Keep a 6001 bearing (12 x 28 x 8 mm) in its block. A vertical lead screw hangs from this bearing and carries a grinding slide. The bearing sits flush in the block's underside, so everything that pulls the screw down lands on your part through the outer ring. When the feed motor drives the slide against its upper stop, that is 1,000 N. Datum: the screw's axis. The block has M4 threads 21 mm to the left and right. The screw is 16 mm thick just below the bearing and turns. A bellows with a flange of 24.5 mm inside and 32 mm outside is glued to the part's lower face. Walls stand 20 mm in front of the axis and 24 mm behind it. There is fine grinding dust about. We build 20 a year.

The load is a ring pressing down between two screws. Each screw takes 500 N. With the ring's load acting at a mean 8.5 mm from the middle, the bending there is 500 x (21 - 8.5) = 6.3 N m. The section across the hole has 36 - 23 = 13 mm of metal, so at 4 mm thick it sees 180 MPa. S235 takes that. At 3 mm it would be about 320 MPa and yield.

The 23 mm hole covers 2.5 mm of the bearing's rim all round, stays well clear of the turning screw and lies inside the bellows' flange. At 56 x 36 mm the plate leaves a flat seat for the flange, and the button heads of the M4 screws just clear its edge.

It is a flat laser-cut piece, tumbled and zinc plated.

The model, in FreeCAD:

```python
"""Thrust cap."""

import FreeCAD as App
import Part
from FreeCAD import Vector

THRUST_CAP_T = 4
THRUST_CAP_SCREW = 21
CLEAR = {3: 3.4, 4: 4.5, 5: 5.5, 6: 6.6, 8: 9, 12: 12.5}
SIDES = (-1, 1)


def pierce(plate, points, d):
    """Round holes in the plate."""
    holes = [Part.makeCylinder(d / 2, THRUST_CAP_T + 2, Vector(x, y, -1)) for x, y in points]
    return plate.cut(holes)


cap = Part.makeBox(56, 36, THRUST_CAP_T, Vector(-28, -18, 0))
cap = cap.makeFillet(8, [e for e in cap.Edges if e.BoundBox.ZLength > THRUST_CAP_T / 2])
cap = pierce(cap, [(0, 0)], 23)
cap = pierce(cap, [(side * THRUST_CAP_SCREW, 0) for side in SIDES], CLEAR[4])

result = cap
Part.show(result)
```
